- Hides the motor and moving parts above a pipetting head; travels up and down with them.
- Datum: centre line of the carriage floor's top face; y 0 at the head's centre, rearward positive.
- Stands on the floor plate, 185 mm wide, from y -69 to 69.5.
- Two arms end at y -67, at x ±59.5, each 7.9 mm thick and 111 mm high; they can hold it.
- Must cover a 57 mm square motor whose top is at z 156.
- Fixed side covers stand at x ±93.5 and a fixed panel at y 72, with screw heads at x ±87 that reach forward to y 70.35.
- A hood front leans inward above: at the top of travel its inner face is at y -70.2 at z 170.
- Carries no load but wiping with ethanol and a knock by hand.
- 300 a year.

A U of 1.52 mm sheet closes front and sides in one piece; the rear can stay open, since a fixed panel is there. It is laser cut from 5052-H32, bent twice, tumbled and anodised. This alloy takes the 4 mm inside radius without cracking.

The shroud is 184 mm wide, which leaves 1.5 mm to each side cover, and its legs end 2.5 mm before the rear panel and 0.85 mm before the panel's screw heads. A bend is commonly held to 1°, which moves the rear end of a 138 mm leg by 2.4 mm, enough to rub on a side cover. The drawing must therefore ask for legs that lean 0 to 2° inward, never outward; there is room for this inside. At 170 mm it stands 14 mm above the motor. The leaning hood allows little more: at the top of travel 1.7 mm remain in front.

Four M3 button-head screws hold it to the front edges of the arms, at z 53 and 78. They sit low, where the hood is further away, so their heads pass freely. The holes are well clear of the bends.

CAD program (build123d, mm):

```python
"""Carriage shroud.

The origin is at the foot of the front face, on the centre line: y 0 here is y -68.5 in the brief, z is the same.
The screw places are in the machine's coordinates, where the carriage floor's top is at z 366.85.
"""

from build123d import *

SHEET, PLATE = 1.52, 12.7
CLEARANCE = {3: 3.4, 4: 4.5, 5: 5.5, 6: 6.6}
CAP_HEAD = {3: 5.5, 4: 7, 5: 8.5, 6: 10}
SIDES = (-1, 1)
BASE_W = 270
BASE_FRONT = -125
BASE_BACK = 237
FOOT_H = 10
BASE_H = 51
BASE_WALL = 7
BASE_TOP = FOOT_H + BASE_H
FEET = [(s * (BASE_W / 2 - 23), y) for s in SIDES for y in (BASE_FRONT + 23, BASE_BACK - 23)]
NEST_PITCH = 160
NESTS = [(k - 1.5) * NEST_PITCH for k in range(4)]
DECK_X, DECK_Z = -NESTS[1], 65
DECK_RAIL_H = 9.5
DECK_GUIDE_H = 16
DECK_BLOCK_X = 55
SEAT_Z = DECK_Z - DECK_GUIDE_H
CHANNEL_Z = DECK_Z - DECK_RAIL_H - 1
MODULE = 1
TEETH = 18
PINION_Y = 33
PINION_R = MODULE * TEETH / 2
RACK_H = 9.525
INSIDE = 187
HEIGHT = 676
PANEL_Y = 72
BACK_Y = 205
CHIN_Y = -90
CHIN_Z = 409
LEAN = 6
BEZEL_T = 6
SLOT_X = 59.5
CHEEK_X, BAY_W = (INSIDE - PLATE) / 2, INSIDE - 2 * PLATE
SADDLE_Y, SADDLE_H, LIFT_GUIDE_H = 78, 138, 28
UPRIGHT_Y = SADDLE_Y + PLATE + LIFT_GUIDE_H
BAY_Y, SCREW_Y = UPRIGHT_Y + PLATE, UPRIGHT_Y - LIFT_GUIDE_H / 2
LIFT_UP, LIFT_DOWN, RAIL_X, RAIL_L = 3, 108, 37.5, 280
NUT_FLANGE = 5
NUT_HOLES = 18
NEMA23_HOLES = 47.14
NEMA17_HOLES = 31
NUT_BLOCK_H = 25.4
FLOOR_BACK = 69.5
FLOOR_Z = 360.5
FLOOR_T = 6.35
ARM_Z = FLOOR_Z + FLOOR_T
ARM_T = 7.94
SHROUD_W, SHROUD_Y, SHROUD_H, SHROUD_R = 184, -68.5, 170, 4
SHELF_Z, BEARING_Z = ARM_Z + SADDLE_H + LIFT_UP, ARM_Z - LIFT_DOWN
HEAD_D = 94
HEAD_H = 65.3
SEAT_GAP = 0.2
HEAD_Z = FLOOR_Z - SEAT_GAP - HEAD_H
CAM_X = 75
CAM_DROP = 8.5
CAM_L = 41
CLAMP_L = 32
CAM_Z = FLOOR_Z - CAM_DROP
CLAMPS_Y = [(CLAMP_L - HEAD_D) / 2 + k * (CLAMP_L + CAM_L) for k in (0, 1)]
STROKE, BLOW_OUT, EJECT, DRAWN = 31, 1.5, 4.5, 11
SINK, RISE = DRAWN + BLOW_OUT + EJECT, STROKE - DRAWN
BORE_L = 44
SEAL_PLATE_T, PISTON_PLATE_T, DRIVE_PLATE_T = 3, 4, 4.5
PISTON_PLATE_Z = HEAD_Z + BORE_L + SEAL_PLATE_T + SINK
RAM_H = 67
RAM_Z = PISTON_PLATE_Z + PISTON_PLATE_T + DRIVE_PLATE_T
BRIDGE_Z = RAM_Z + RAM_H + RISE
BOARD_X = 13
BOARD_Z = 135
SPACER_L = 30
BOARD_HOLES = [(a * 60, b * 45) for a in SIDES for b in SIDES]
SUPPLY_X = 15
SUPPLY_Z = 365
SUPPLY_SINK = 3.7
DOWN = (0, 0, -1)
FRONT = (0, -1, 0)
REAR = (0, 1, 0)
RACK = Pos(DECK_X, PINION_Y + PINION_R, DECK_Z - RACK_H)
SHELF = Pos(0, SCREW_Y, SHELF_Z)
NUT_BLOCK = Pos(0, SCREW_Y, ARM_Z)
BRIDGE = Pos(0, 0, BRIDGE_Z)
RAM = Pos(0, 0, RAM_Z)
CLAMPS = [Pos(s * CAM_X, y, CAM_Z) * Rot(0, 0, 90 - 90 * s) for s in SIDES for y in CLAMPS_Y]
SEAL_PLATE = Pos(0, 0, HEAD_Z + BORE_L)
DRIVE_PLATE = Pos(0, 0, PISTON_PLATE_Z + PISTON_PLATE_T)
BEZEL = Pos(0, CHIN_Y, CHIN_Z) * Rot(90 - LEAN, 0, 0)
SHROUD = Pos(0, SHROUD_Y, ARM_Z)
BOARD = Plane((BOARD_X, BAY_Y + SPACER_L, BOARD_Z), (-1, 0, 0), REAR).location
LIFT_MOTOR = SHELF * Pos(0, 0, PLATE)
PLUNGER_MOTOR = BRIDGE * Pos(0, 0, PLATE)
LEAD_NUTS = [NUT_BLOCK * Pos(0, 0, NUT_BLOCK_H), RAM * Pos(0, 0, RAM_H)]


def facing(way, x, y, z):
    return Plane((x, y, z), z_dir=way).location


def square(a, b=None):
    return [(i * a / 2, j * (b or a) / 2) for i in SIDES for j in SIDES]


LIFT_BLOCKS = [(s * RAIL_X, ARM_Z + z) for s in SIDES for z in (31, SADDLE_H - 31)]
DECK_BLOCK_HOLES, LIFT_BLOCK_HOLES, SUPPLY_HOLES = square(20, 45), square(26), (-39, 39)
RAIL_HOLES = [20 + 60 * k for k in range(5)]
DECK_RAIL_HOLES = [(120 * k - 300, s * 11.5) for k in range(6) for s in SIDES]  # every third pair of the rail's holes
EARTH = facing(REAR, 0, BAY_Y, 225)
CEILING = BASE_TOP - BASE_WALL
SCREWS = {
    "Foot screw": ("ISO4762", 5, 16, [facing(DOWN, x, y, 6) for x, y in FEET]),
    "Deck motor screw": ("ISO10642", 3, 8, [Pos(x, PINION_Y + y, CHANNEL_Z) for x, y in square(NEMA17_HOLES)]),
    "Deck block screw": ("ISO4762", 4, 10, [facing(DOWN, s * DECK_BLOCK_X + x, y, SEAT_Z - 6) for s in SIDES for x, y in DECK_BLOCK_HOLES]),
    "Deck rail screw": ("ISO4762", 4, 12, [facing(DOWN, DECK_X + x, y, DECK_Z - 5) for x, y in DECK_RAIL_HOLES]),
    "Rack screw": ("ISO4762", 3, 12, [RACK * facing(DOWN, 120 * k, 6.5, 3.5) for k in range(-2, 3)]),
    "Frame screw": ("ISO4762", 6, 20, [facing(DOWN, s * CHEEK_X, y, CEILING) for s in SIDES for y in (85, 145, 192)]),
    "Cheek screw": ("ISO4762", 5, 16, [facing((s, 0, 0), s * (INSIDE / 2 - 6), UPRIGHT_Y + PLATE / 2, z) for s in SIDES for z in (85, 230, 400, 490)]),
    "Lift rail screw": ("ISO4762", 4, 18, [facing(FRONT, s * RAIL_X, UPRIGHT_Y - 9.7, SHELF_Z - RAIL_L + z) for s in SIDES for z in RAIL_HOLES]),
    "Bearing block screw": ("ISO4762", 5, 20, [facing(REAR, s * 14.5, BAY_Y, BEARING_Z - PLATE / 2) for s in SIDES]),
    "Shelf screw": ("ISO4762", 6, 25, [Pos(s * x, UPRIGHT_Y + PLATE / 2, SHELF_Z + PLATE) for s in SIDES for x in (38, 58)]),
    "Motor screw": ("ISO4762", 5, 16, [motor * Pos(x, y, 5) for motor in (LIFT_MOTOR, PLUNGER_MOTOR) for x, y in square(NEMA23_HOLES)]),
    "Flange screw": ("ISO4762", 3, 12, [nut * Pos(x, y, NUT_FLANGE) for nut in LEAD_NUTS for x, y in square(NUT_HOLES)]),
    "Saddle screw": ("ISO4762", 4, 12, [facing(FRONT, x + u, SADDLE_Y + 5, z + v) for x, z in LIFT_BLOCKS for u, v in LIFT_BLOCK_HOLES]),
    "Lug screw": ("ISO4762", 5, 16, [facing(FRONT, x, SADDLE_Y + 6, ARM_Z + NUT_BLOCK_H / 2 + z) for x, z in square(29, 12)]),
    "Arm screw": ("ISO4762", 6, 20, [facing((s, 0, 0), s * (SLOT_X + ARM_T / 2), SADDLE_Y + PLATE / 2, ARM_Z + z) for s in SIDES for z in (8, 56, 76)]),
    "Bridge screw": ("ISO4762", 5, 16, [facing((s, 0, 0), s * (SLOT_X + ARM_T / 2), y, BRIDGE_Z + PLATE / 2) for s in SIDES for y in (-42, 42)]),
    "Floor screw": ("ISO10642", 4, 16, [facing(DOWN, s * SLOT_X, y, FLOOR_Z) for s in SIDES for y in (-59, 59)]),
    "Clamp screw": ("ISO4762", 4, 14, [clamp * Pos(6, y, CAM_DROP + FLOOR_T) for clamp in CLAMPS for y in (-7, 7)]),
    "Seal plate screw": ("ISO10642", 3, 10, [SEAL_PLATE * Pos(x, s * 38.3, SEAL_PLATE_T) for s in SIDES for x in (-36, 0, 36)]),
    "Drive plate screw": ("ISO10642", 3, 8, [DRIVE_PLATE * Pos(x, y, DRIVE_PLATE_T) for x, y in square(36, 54) + square(90, 36)]),
    "Shroud screw": ("ISO7380", 3, 8, [facing(FRONT, s * SLOT_X, SHROUD_Y, z) for s in SIDES for z in (420, 445)]),
    "Front panel screw": ("ISO7380", 3, 8, [facing(FRONT, s * CHEEK_X, PANEL_Y, 127 + 125 * k) for s in SIDES for k in range(4)]),
    "Back panel screw": ("ISO7380", 3, 8, [facing(REAR, s * CHEEK_X, BACK_Y, 100 + 265 * k) for s in SIDES for k in range(3)]),
    "Roof screw": ("ISO7380", 3, 8, [Pos(s * CHEEK_X, y, HEIGHT) for s in SIDES for y in (85, 192)]),
    "Bezel screw": ("ISO10642", 3, 10, [BEZEL * Pos(s * 45, 220) for s in SIDES]),
    "Ledge screw": ("ISO7380", 4, 12, [BEZEL * facing(DOWN, s * 45, 20, -BEZEL_T) for s in SIDES]),
    "Cover screw": ("ISO4762", 4, 18, [facing((-s, 0, 0), s * BAY_W / 2, y, z) for s in SIDES for y, z in ((190, 215), (150, 460), (190, 645), (95, 645))]),
    "Supply screw": ("ISO4762", 3, 12, [facing(FRONT, SUPPLY_X, UPRIGHT_Y + SUPPLY_SINK, SUPPLY_Z + z) for z in SUPPLY_HOLES]),
    "Earth stud": ("ISO4762", 4, 25, [EARTH * facing(DOWN, 0, 0, -PLATE)]),
    "Board screw": ("ISO7380", 3, 8, [BOARD * Pos(x, y, 1.6) for x, y in BOARD_HOLES]),
}
ON_Z0 = (Align.CENTER, Align.CENTER, Align.MIN)
ON_Y0 = (Align.CENTER, Align.MIN)
CUT = Mode.SUBTRACT


def rounds(d, z0, z1, at=((0, 0),), mode=Mode.ADD):
    with Locations(*at), Locations((0, 0, z0)):
        Cylinder(d / 2, z1 - z0, align=ON_Z0, mode=mode)


def bores(d, z0, z1, at=((0, 0),)):
    rounds(d, z0, z1, at, CUT)


def seen_from(origin, places):
    return [origin.inverse() * place for place in places]


def clearance_holes(origin, *names):
    """Through holes for these screws, countersunk or counterbored where the head lies in the piece."""
    for standard, d, length, places in map(SCREWS.get, names):
        places = seen_from(origin, places)
        bores(CLEARANCE[d], -length, 0, places)
        if standard == "ISO4762":
            bores(CAP_HEAD[d] + 1, 0, 6, places)
        if standard == "ISO10642":
            with Locations(*places), Locations((0, 0, -1.12 * d)):
                Cone(0, 1.12 * d, 1.12 * d, align=ON_Z0, mode=CUT)


with BuildPart() as shroud:
    with BuildSketch():
        for inset, mode in ((0, Mode.ADD), (SHEET, CUT)):
            with Locations((0, inset)):
                RectangleRounded(SHROUD_W - 2 * inset, SHROUD_W, SHROUD_R + SHEET - inset, align=ON_Y0, mode=mode)
        Rectangle(SHROUD_W, FLOOR_BACK - SHROUD_Y, align=ON_Y0, mode=Mode.INTERSECT)
    extrude(amount=SHROUD_H)
    clearance_holes(SHROUD, "Shroud screw")

result = shroud.part
```
